This is the top plate of a drone's hub, 60 a year, clamping six 45 mm arm tubes (at 30 degrees from the nose, then every 60) whose axes lie 27 mm below its top; each arm has M5 bolts 160 and 200 mm from the centre, 28 mm to either side. On top it carries three electronics cases (M3 pairs 36 apart, 150 out, at 60, 120 and 240 degrees), four M3 dampers at ±103, ±18 mm, four M4 canopy lugs 208 out, and a 32 mm cable grommet. Two satellite antennas ride above it on the dampers' tray, 150 out at front and rear, each over a 56 mm window in the plate. A circuit board 186 mm across must lift out through the middle, while upright faces 221.5 mm from the centre, front and rear, hold a 44 by 20 mm battery socket (M3 screws 56 apart) and a battery tray (M5 clinch nuts, 96 apart), and a third face, at 120 degrees, takes a 16 mm stop button.

The job needs a flat plate and upright faces, so one sheet with its edges bent down does both. I use 1.5 mm 5052-H32, which bends at a 1.5 mm inside radius, laser cut and folded six times. No tool is needed for 60 a year.

The arms leave at the hexagon's corners. Each flange is therefore only 198 mm wide, which leaves about 48.5 mm between flange ends for a 45 mm tube and opens the corners for bending. The flanges are 45 mm deep. They stiffen the plate and hold sockets, trays and button on a line 27.5 mm below the top.

A 192 mm opening lets the board out with nearly 3 mm to spare all round. The 24 clamp holes are 6.6 mm for M5 bolts, so each clamp can settle on its own tube before it is tightened.

The model, in CadQuery:

```python
"""Hub deck. The hub's top plate; its six flanges are the rim. The nose is +x, and angles run anticlockwise from above; z = 0 is the plate's underside, so its top lies at 1.5."""

import math
import cadquery as cq

ARMS = 6
ARM_ANGLES = [30 + 60 * k for k in range(ARMS)]
CLEAR = {3: 3.4, 4: 4.5, 5: 5.5, 6: 6.6, 8: 9}  # clearance holes
CLINCH = {4: (5.4, 7.9), 5: (6.4, 8.7)}  # shank, body
SHEET_T, SHEET_R = 1.5, 1.5
CLAMP_RS = (160, 200)
CLAMP_BOLT = 28
CLAMP_HOLE = 6.6  # each clamp finds its own stub before its M5 screws are tightened
RIM_A, RIM_W, RIM_H = 221.5, 198, 45
DECK_OPENING = 192  # the board comes out through it
WINDOW_R, WINDOW_D = 150, 32
RIM_HOLE_DOWN = 27.5
INLET_W = 44
INLET_H = 20
INLET_PITCH = 56
INLET_CUT = (INLET_W + 0.6, INLET_H + 0.6)
SWITCH_SIDE = 120
SWITCH_HOLE = 16.2
RISER_SIDE = 300
LOOM_AT = -22
BOX_SIDES = (0, 180)
DAMPERS = [(x, y) for x in (-103, 103) for y in (-18, 18)]
ANTENNA_WINDOW_D = 56
UNIT_PITCH = 36  # the two M3 holes of each avionics case
UNIT_R = 150
POWER_SIDE, SPARE_SIDE, RADIO_SIDE, ANTENNA_SIDES = 60, 120, 240, (0, 180)
LUG_SIDES = ((60, 40), (120, -40), (240, -6), (300, -44))  # side, and offset along it
LUG_A = 208
BOX_PITCH = 96


def polar(r, angle, side=0.0):
    a = math.radians(angle)
    return (r * math.cos(a) - side * math.sin(a), r * math.sin(a) + side * math.cos(a))


CLAMP_HOLES = [polar(r, a, s) for a in ARM_ANGLES for r in CLAMP_RS for s in (-CLAMP_BOLT, CLAMP_BOLT)]
WINDOW_AT = polar(WINDOW_R, RISER_SIDE, LOOM_AT)
LUG_HOLES = [polar(LUG_A, a, s) for a, s in LUG_SIDES]
UNIT_HOLES = [polar(UNIT_R, a, s * UNIT_PITCH / 2) for a in (POWER_SIDE, SPARE_SIDE, RADIO_SIDE) for s in (-1, 1)]


def flange(t, r, width, height):
    """A square bend that starts at x = 0 from a sheet on z = 0, and its leg, to an outside height."""
    outer = r + t
    c = math.sqrt(0.5)
    return (
        cq.Workplane("XZ")
        .moveTo(0, 0)
        .threePointArc((outer * c, outer - outer * c), (outer, outer))
        .lineTo(outer, height)
        .lineTo(r, height)
        .lineTo(r, outer)
        .threePointArc((r * c, outer - r * c), (0, t))
        .close()
        .extrude(width / 2, both=True)
    )


DECK_A = RIM_A - SHEET_T - SHEET_R
DECK_HOLES = [(CLAMP_HOLES, CLAMP_HOLE), (LUG_HOLES, CLEAR[4]), (UNIT_HOLES + DAMPERS, CLEAR[3]), ([(0, 0)], DECK_OPENING), ([WINDOW_AT], WINDOW_D),
              ([polar(UNIT_R, a) for a in ANTENNA_SIDES], ANTENNA_WINDOW_D)]
RIM_HOLES = [(a, s * pitch / 2, d) for a in BOX_SIDES for s in (-1, 1) for pitch, d in ((INLET_PITCH, CLEAR[3]), (BOX_PITCH, CLINCH[5][0]))] + [(SWITCH_SIDE, 0, SWITCH_HOLE)]


def turned(body, angle):
    return body.rotate((0, 0, 0), (0, 0, 1), angle)


deck = (
    cq.Workplane("XY")
    .polyline([polar(DECK_A, 60 * k, s * RIM_W / 2) for k in range(6) for s in (-1, 1)])
    .close()
    .extrude(SHEET_T)
)
for points, d in DECK_HOLES:
    deck = deck.cut(cq.Workplane("XY").pushPoints(points).circle(d / 2).extrude(SHEET_T))

rim = flange(SHEET_T, SHEET_R, RIM_W, RIM_H).rotate((0, 0, 0), (1, 0, 0), 180).translate((DECK_A, 0, SHEET_T))
for k in range(6):
    deck = deck.union(turned(rim, 60 * k))

for a, s, d in RIM_HOLES:
    hole = (
        cq.Workplane("YZ", origin=(RIM_A, s, SHEET_T - RIM_HOLE_DOWN))
        .circle(d / 2)
        .extrude(1.5 * SHEET_T, both=True)
    )
    deck = deck.cut(turned(hole, a))

inlet = cq.Workplane("XY").box(3 * SHEET_T, *INLET_CUT).translate((RIM_A, 0, SHEET_T - RIM_HOLE_DOWN))
for a in BOX_SIDES:
    deck = deck.cut(turned(inlet, a))

result = deck
```
